- Job: a removable hatch on the back of a robot's turret, through which a fitter reaches cables and grease plugs.
- Datum: centre of the window, on the turret's machined rear frame.
- Window: 84 × 62 mm, corners R14. The frame round it is flat, 108 mm wide and 88 high.
- Threads in the frame: M4, through its 8 mm wall, at ±44 across and ±33 up.
- A 1 mm rubber gasket goes between, squeezed to 0.8.
- A rating plate of 59 × 48 mm is glued to the outside.
- Cleanroom, wiped daily; only slight suction from inside.
- 300 a year.

Nothing loads this hatch but its gasket and a little suction, yet 1.5 mm sheet is too limp for solid rubber. That takes about 0.6 MPa to squeeze by a fifth, or 5.4 N per mm along each 9 mm land; between screws 88 mm apart the sheet would bow 1.9 mm, against a squeeze of 0.2 mm, and the long edges would not seal. So I ask the gasket's designer for soft closed-cell rubber, still 1 mm thick, that needs no more than 0.035 MPa at this squeeze: the bow is then 0.11 mm, which leaves 0.09 mm of squeeze in the middle, and flat sheet is enough. Rubber so soft gives the screws no firm stop: each is turned 0.3 turn past first touch, which is 0.2 mm at M4's pitch of 0.7 mm, and thread lock holds it there. I choose 1.5 mm stainless 304, laser cut and tumbled. It needs no paint that could chip each time the hatch comes off.

At 100 × 80 mm it overlaps the window by 8 mm at the sides and 9 mm above and below, which gives the gasket a full land, and it stays inside the frame. The four 4.5 mm holes sit over the M4 threads, 6 mm from the side edges. Corners of 5 mm radius don't catch a cloth.

The middle stays unpierced: the rating plate fits between the screw heads and is glued, so it adds no leak.

The part in FreeCAD (millimetres):

```python
"""Access plate: x across, y up, z outward. z = 0 is its inner face, 0.8 mm outside the datum on the frame."""

import FreeCAD as App
import Part
from FreeCAD import Vector

CLEARANCE = {3: 3.4, 4: 4.5, 5: 5.5, 6: 6.6, 8: 9}
ACCESS = (100, 80)
ACCESS_THICK = 1.5  # stiff enough over a soft closed-cell gasket, not over solid rubber
ACCESS_SCREWS = [(x, z) for x in (-44, 44) for z in (-33, 33)]


def block(x, y, z, corner=0):
    """A block between two values of each coordinate, with the edges along z rounded."""
    body = Part.makeBox(x[1] - x[0], y[1] - y[0], z[1] - z[0], Vector(x[0], y[0], z[0]))
    if corner:
        upright = [e for e in body.Edges if e.BoundBox.ZLength > (z[1] - z[0]) / 2]
        body = body.makeFillet(corner, upright)
    return body


def holes(spots, d, thickness):
    return [Part.makeCylinder(d / 2, thickness + 2, Vector(x, y, -1)) for x, y in spots]


thickness = ACCESS_THICK

piece = block(*((-size / 2, size / 2) for size in ACCESS), (0, thickness), 5)
piece = piece.cut(holes(ACCESS_SCREWS, CLEARANCE[4], thickness))

result = piece
Part.show(result)
```
